This link joins the lower arm of a welding robot to its forearm. From the elbow axis, with x forward, y left and z up: the elbow reducer seats at y = -80, facing right (pilot 110, twelve M5 on 122). Its motor seats at y = -40, facing left (pilot 70, four M6 on 90). The forearm's reducer seats at x = 58, z = 200, facing forward (pilot 115, twelve M5 on 132). A belt from behind drives it; the belt's motor axis is 125 mm away, to the left and 20° below level, on a plate at x = -8. A wire feeder's bracket bolts on at z = 289. Also on the back at x = -8, a sheet cover closes the belt case beside the motor's plate (four M4, 104 x 108 apart, square to the belt's line), and the bracket where the arm's cable harness parts sits at y = -67, z = 116 (two M5, 18 apart). Cables pass through the forearm's axis.

Peak torque at the elbow is 612 N m. The link rides 580 mm out on a shoulder drive with no torque to spare. Dusty; 40 a year.

Each kilogram here costs the shoulder at least 0.58 x 9.81 = 5.7 N m, so the link is aluminium A356 and hollow. At 40 a year a sand casting over one core gives that shape without costly tooling; milling it from a block would waste most of the metal.

Elbow reducer and motor share one wall, 40 mm between their seats, with a shaft seal between them. Both sides are bored true to each other. Above, a round head holds the forearm's reducer, and a flat case beside it encloses the belt. A 42 mm window in the case's front lets a fitter check the belt.

The neck between them carries the 612 N m. Its core stops 8 mm short of the milled back face, since a thin wall there could be cut through when a core shifts. I estimate about 50 MPa at the neck, still to be tested.

All seats face along five directions, so five millings finish it before paint.

The part in CadQuery (millimetres):

```python
"""Elbow."""

import math
import cadquery as cq

WAYS = {"+X": (1, 0, 0), "-X": (-1, 0, 0), "+Y": (0, 1, 0), "-Y": (0, -1, 0), "+Z": (0, 0, 1), "-Z": (0, 0, -1)}
NEXT_AXIS = {"X": (0, 1, 0), "Y": (0, 0, 1), "Z": (1, 0, 0)}
PITCH = {4: 0.7, 5: 0.8, 6: 1}
TAP_DRILL = {4: 3.3, 5: 4.2, 6: 5}
STOCK = 3  # left on cast faces for machining
DRAFT = 1.5
LEAD_IN = 0.5


def facing(out, at=(0, 0, 0)):
    """The plane through a point that looks along a named way."""
    return cq.Plane(at, NEXT_AXIS[out[1]], WAYS[out])


def ring(circle, count, start=0):
    """Points on a bolt circle."""
    angles = [math.radians(start + 360 * k / count) for k in range(count)]
    return [(circle / 2 * math.cos(a), circle / 2 * math.sin(a)) for a in angles]


def rectangle(width, height, radius, at=(0, 0)):
    return cq.Sketch().push([at]).rect(width, height).reset().vertices().fillet(radius)


def drilled(plane, points, d, depth):
    """Plain holes that open toward the plane's normal."""
    return cq.Workplane(plane).pushPoints(points).circle(d / 2).extrude(-depth)


def tapped(plane, points, m, depth, through=False, passage=0):
    """Threads of size m; a blind one is drilled three pitches deeper, or as deep as its passage for grease."""
    holes = drilled(plane, points, m, depth)
    if through:
        return holes
    return holes.union(drilled(plane, points, TAP_DRILL[m], passage or depth + 3 * PITCH[m]))


def pocket(plane, size, depth, above=0, lead_in=0):
    """A round seat (size: its diameter) or a rounded rectangle (size: width, height, radius) sunk below the plane."""
    floor = cq.Workplane(plane).workplane(offset=-depth)
    floor = floor.placeSketch(rectangle(*size)) if isinstance(size, tuple) else floor.circle(size / 2)
    tool = floor.extrude(depth + above)
    if lead_in:
        tool = tool.union(cq.Solid.makeCone(size / 2, size / 2 + lead_in, lead_in, plane.toWorldCoords((0, 0, -lead_in)), plane.zDir))
    return tool


def faced(plane, size, stock):
    """A flat, open on all sides: the stock over a rectangle is taken off."""
    return cq.Workplane(plane).rect(*size).extrude(stock)


def drafted(plane, sketch, front, back=0):
    """A pattern's block: the sketch lies in the parting and tapers away from it."""
    block = cq.Workplane(plane).placeSketch(sketch).extrude(front, taper=DRAFT)
    if back:
        block = block.union(cq.Workplane(plane).placeSketch(sketch).extrude(-back, taper=DRAFT))
    return block


def section(x, y0, y1, z0, z1, n, slope):
    """The outline across X at x, widest in the parting z = 0; n is 2 for an ellipse and 6 for nearly square."""
    y, half, edges = (y0 + y1) / 2, (y1 - y0) / 2, []
    for high in (z1, z0):
        lean = min(slope * abs(high), 0.6 * half)
        turns = [k * math.pi / 400 for k in range(401)]
        rise = [abs(math.sin(t)) ** (2 / n) if 0 < k < 400 else 0 for k, t in enumerate(turns)]
        fine = [cq.Vector(x, y + (half - lean * r) * math.copysign(abs(math.cos(t)) ** (2 / n), math.cos(t)), high * r) for t, r in zip(turns, rise)]
        run = [0]
        for a, b in zip(fine, fine[1:]):
            run.append(run[-1] + (b - a).Length)
        points = [fine[0]]
        for k in range(1, 16):
            s = run[-1] * k / 16
            i = sum(r <= s for r in run) - 1
            points.append(fine[i] + (fine[i + 1] - fine[i]) * ((s - run[i]) / (run[i + 1] - run[i])))
        points.append(fine[-1])
        ways = [cq.Vector(0, -lean, way * high).normalized() * (run[-1] / 16) for way in (1, -1)]
        edges.append(cq.Edge.makeSpline(points, tangents=ways, parameters=list(range(17)), scale=False))
    return cq.Wire.assembleEdges(edges)


def rounded(row, depth, how):
    """Rows that close an end over depth: a "dome", or a barrel about "y"."""
    x, y0, y1, z0, z1, n = row
    y, rows = (y0 + y1) / 2, []
    for f in (0.12, 0.2, 0.3, 0.4, 0.5, 0.6, 0.7, 0.8, 0.87, 0.93, 0.97, 0.99, 1):
        fy = f if how == "dome" else 1
        rows.append((x + depth * (1 - math.sqrt(1 - f * f)), y + (y0 - y) * fy, y + (y1 - y) * fy, z0 * f, z1 * f, n))
    return rows


def even(rows):
    """Rows at even steps, on curves that pass through the given ones and never overshoot them."""
    steps = [math.hypot(b[0] - a[0], max(abs(v - u) for u, v in zip(a[1:5], b[1:5]))) for a, b in zip(rows, rows[1:])]
    rates = [[(v - u) / h for u, v in zip(a, b)] for a, b, h in zip(rows, rows[1:], steps)]
    slopes = [rates[0], *([2 * p * q / (p + q) if p * q > 0 else 0 for p, q in zip(a, b)] for a, b in zip(rates, rates[1:])), rates[-1]]
    out, count = [], min(max(round(sum(steps) / 15), 20), 40)
    for i in range(count):
        s, k = i * sum(steps) / (count - 1), 0
        while k < len(steps) - 1 and s > steps[k]:
            s, k = s - steps[k], k + 1
        t, h = s / steps[k], steps[k]
        out.append([(1 + 2 * t) * (1 - t) ** 2 * a + t * (1 - t) ** 2 * h * p + t * t * (3 - 2 * t) * b + t * t * (t - 1) * h * q for a, b, p, q in zip(rows[k], rows[k + 1], slopes[k], slopes[k + 1])])
    return out


def body(rows, at, start=None, end=None):
    """A smooth solid through the rows; start and end are (depth, kind) for a rounded end."""
    for way, how in ((1, start), (-1, end)):
        first, rest = (rows[0], rows[1:]) if way > 0 else (rows[-1], rows[-2::-1])
        rows = ((rounded(first, way * how[0], how[1]) if how else [first]) + rest)[::way]
    rows = even(rows)
    near = [(rows[max(k - 1, 0)], rows[min(k + 1, len(rows) - 1)]) for k in range(len(rows))]
    steep = [min(math.hypot(1, max(abs(b[1] - a[1]), abs(b[2] - a[2])) / (b[0] - a[0])), 4) for a, b in near]
    return cq.Solid.makeLoft([section(*r, math.tan(math.radians(DRAFT)) * s).moved(cq.Location(at)) for r, s in zip(rows, steep)])


ELBOW_RISE = 200

# the main motor's flange
MOTOR_CIRCLE, MOTOR_SCREW, MOTOR_PILOT, MOTOR_PILOT_H = 90, 6, 70, 3

# the reducers' cases
J3_PILOT, J3_PILOT_L, J3_CIRCLE = 110, 20, 122
J4_OUTER, J4_PILOT, J4_CIRCLE = 147, 115, 132
CASE_COUNT, CASE_SCREW = 12, 5

BELT_PITCH = 5
J4_BELT = (40, 28, 84)


def belt_centres(belt):
    """The distance between the pulleys at which the belt is taut."""
    r1, r2, length = belt[0] * BELT_PITCH / math.tau, belt[1] * BELT_PITCH / math.tau, belt[2] * BELT_PITCH
    centres = length / 2
    for _ in range(20):
        a = math.asin((r1 - r2) / centres)
        centres = (length - r1 * (math.pi + 2 * a) - r2 * (math.pi - 2 * a)) / (2 * math.cos(a))
    return centres


ZERO_W = 6  # each axis is mastered where one gauge key enters a notch in both of its links
FIXTURE_D = 6.6  # holes by which castings are held on the mill, and through which they drain
J3_SEAL = (30, 47, 7)
J3_SEAL_DEPTH = 12
J3_SEAT_Y, J3_MOTOR_Y = -80, -40
J3_SEAT = facing("-Y", (0, J3_SEAT_Y, 0))
J3_MOTOR_AT = facing("+Y", (0, J3_MOTOR_Y, 0))
ELBOW_R, ELBOW_BACK, ELBOW_FRONT, ELBOW_TOP = 88, -8, 78, ELBOW_RISE + 89
J4_SEAT_X = 58
J4_SEAT = facing("+X", (J4_SEAT_X, 0, ELBOW_RISE))
J4_SLANT, J4_CASE_W = -20, 116  # the belt case points left and a little down
J4_WAY = (0, math.cos(math.radians(J4_SLANT)), math.sin(math.radians(J4_SLANT)))  # toward the J4 motor
J4_BACK = cq.Plane((ELBOW_BACK, 0, ELBOW_RISE), J4_WAY, (-1, 0, 0))
ELBOW_PARTING = cq.Plane((0, 0, ELBOW_RISE), J4_WAY, (1, 0, 0))
J4_CENTRES = belt_centres(J4_BELT)
J4_PLATE_SLOTS = [(x, y) for x in (-20, 20) for y in (-43, 43)]
ELBOW_ROWS = [(-78, -85, -35, -78, 78, 6), (10, -85, -35, -78, 78, 6), (55, -85, -24, -75, 62, 5), (105, -85, 22, -68, 26, 4.5), (150, -82, 62, -60, 9, 4), (190, -78, 70, -56, 6, 4)]
ELBOW_ROOM_X = 4
ELBOW_ROOM_ROWS = [(70, -75, -20, -58, 4, 4), (92, -75, -4, -56, 4, 4), (106, -75, 8, -52, 4, 4), (128, -73, 22, -46, 4, 4)]
ELBOW_COVER_POINTS = [(x, y) for x in (-52, 52) for y in (-54, 54)]
FORK_AT, FORK_SPAN = (ELBOW_BACK, -67, 116), 18  # the bracket at which the harness parts
HATCH_D, HATCH_T, HATCH_CIRCLE, HATCH_WINDOW = 72, 3, 58, 42  # the cover on the belt case's front, through which the belt is checked
HATCH_PLANE = cq.Plane(ELBOW_PARTING.toWorldCoords((J4_CENTRES - 4, 0, ELBOW_FRONT)), J4_WAY, (1, 0, 0))
HATCH_FLOOR = cq.Plane(HATCH_PLANE.toWorldCoords((0, 0, -HATCH_T)), J4_WAY, (1, 0, 0))


def elbow_head():
    """The outline of the J4 case and the belt case, with the corners between them filled."""
    r, fill, w, end = 20, 30, J4_CASE_W / 2, J4_CENTRES + 44
    x = math.sqrt((ELBOW_R + fill) ** 2 - (w + fill) ** 2)
    tx, ty = x * ELBOW_R / (ELBOW_R + fill), (w + fill) * ELBOW_R / (ELBOW_R + fill)
    outline = (
        cq.Workplane("XY")
        .moveTo(x, -w)
        .lineTo(end - r, -w)
        .tangentArcPoint((end, -w + r), relative=False)
        .lineTo(end, w - r)
        .tangentArcPoint((end - r, w), relative=False)
        .lineTo(x, w)
        .tangentArcPoint((tx, ty), relative=False)
        .threePointArc((-ELBOW_R, 0), (tx, -ty))
        .tangentArcPoint((x, -w), relative=False)
        .close()
    )
    return cq.Sketch().face(outline.val())


def elbow_skin():
    upright = cq.Plane((0, 0, 0), (0, 0, 1), (-1, 0, 0))
    return (
        drafted(ELBOW_PARTING, elbow_head(), ELBOW_FRONT + 2, STOCK - ELBOW_BACK)
        .faces(">X").edges().fillet(7)
        .union(body(ELBOW_ROWS, upright, start=(78, "y")))
        .union(drafted(cq.Plane.named("YZ"), rectangle(68, 30, 6, (0, ELBOW_TOP - 11)), 52, 6))  # the feeder bracket's pad
    )


def elbow_core():
    r = J4_PILOT / 2 - STOCK
    bore = (
        cq.Workplane("XY", origin=(0, 0, ELBOW_RISE))
        .polyline([(-40, 0), (110, 0), (110, r - 4), (0, r - 1), (-40, r - 2)])
        .close()
        .revolve(360, (0, 0, 0), (1, 0, 0))
    )
    upright = cq.Plane((ELBOW_ROOM_X, 0, 0), (0, 0, 1), (-1, 0, 0))
    neck = cq.Workplane("XY", origin=(0, 0, 104)).placeSketch(rectangle(30, 50, 10, (20, -18))).extrude(66)
    boss = cq.Workplane(facing("+X", FORK_AT)).slot2D(FORK_SPAN + 24, 24).extrude(17)
    return (
        bore
        .union(drafted(ELBOW_PARTING, rectangle(J4_CENTRES, 68, 16, (J4_CENTRES / 2 + 34, 0)), 28, 40))  # the belt's room
        .union(drafted(ELBOW_PARTING, rectangle(74, 66, 15, (J4_CENTRES - 4, 0)), ELBOW_FRONT - 8))
        .union(body(ELBOW_ROOM_ROWS, upright, start=(14, "dome"), end=(14, "dome")))
        .union(neck)  # the neck opens into the bore
        .cut(boss)  # a boss behind the fork bracket's screws
    )


features = [
    pocket(facing("-X", (ELBOW_BACK, 42, ELBOW_RISE - 2)), (290, 216, 12), 0, above=34),
    tapped(J4_BACK, [(J4_CENTRES + x, y) for x, y in J4_PLATE_SLOTS], 4, 10),
    tapped(J4_BACK, ELBOW_COVER_POINTS, 4, 9),
    tapped(facing("-X", FORK_AT), ring(FORK_SPAN, 2), 5, 9.5),
    faced(facing("+X", (ELBOW_FRONT, 42, 105)), (270, 374), STOCK),
    pocket(J4_SEAT, J4_OUTER + 5, 0, above=ELBOW_FRONT - J4_SEAT_X + 1),
    pocket(J4_SEAT, J4_PILOT, J4_SEAT_X - ELBOW_BACK + 1, lead_in=1),
    pocket(HATCH_PLANE, HATCH_D + 0.6, HATCH_T),
    pocket(HATCH_FLOOR, HATCH_WINDOW, 7),
    pocket(facing("+X", (ELBOW_FRONT, 0, ELBOW_RISE + 82)), (ZERO_W, 20, ZERO_W / 2 - 0.01), 6),
    tapped(J4_SEAT, ring(J4_CIRCLE, CASE_COUNT, 180 / CASE_COUNT), CASE_SCREW, 12),
    tapped(HATCH_FLOOR, ring(HATCH_CIRCLE, 2, 90), 4, 7, through=True),
    drilled(J4_SEAT, [ring(J4_CIRCLE, 1, angle)[0] for angle in (0, -30)], FIXTURE_D, 33),  # the J4 unit and the hatch cover shut them
    drilled(HATCH_FLOOR, ring(HATCH_CIRCLE, 2), FIXTURE_D, 7),
    tapped(facing("+X", (ELBOW_FRONT, J3_SEAT_Y + J3_PILOT_L + 0.5, 0)), [(0, 0)], 6, 9, passage=26),
    pocket(J3_SEAT, 164, 0, above=7),
    pocket(J3_SEAT, J3_PILOT, J3_PILOT_L + 3, lead_in=1),
    pocket(facing("-Y", (0, J3_SEAT_Y + J3_PILOT_L + 3, 0)), J3_SEAL[0] + 6, 6, lead_in=LEAD_IN),  # the motor's side is cut true to this bore
    pocket(facing("-Y", (76, J3_SEAT_Y, 0)), (ZERO_W, 16, ZERO_W / 2 - 0.01), 6),
    tapped(J3_SEAT, ring(J3_CIRCLE, CASE_COUNT, 180 / CASE_COUNT), CASE_SCREW, 14),
    pocket(J3_MOTOR_AT, (88, 88, 10), 0, above=16),
    pocket(J3_MOTOR_AT, MOTOR_PILOT, MOTOR_PILOT_H + 1, lead_in=LEAD_IN),
    pocket(facing("+Y", (0, J3_MOTOR_Y - MOTOR_PILOT_H - 1, 0)), J3_SEAL[1], J3_SEAL_DEPTH - MOTOR_PILOT_H - 1, lead_in=1),
    tapped(J3_MOTOR_AT, ring(MOTOR_CIRCLE, 4, 45), MOTOR_SCREW, 10),
    faced(facing("+Z", (30, 0, ELBOW_TOP)), (100, 100), 6),
    tapped(facing("+Z", (0, 0, ELBOW_TOP)), [(x, y) for x in (10, 38) for y in (-20, 20)], 6, 12),
]

result = elbow_skin().cut(elbow_core())
for feature in features:
    result = result.cut(feature)
```
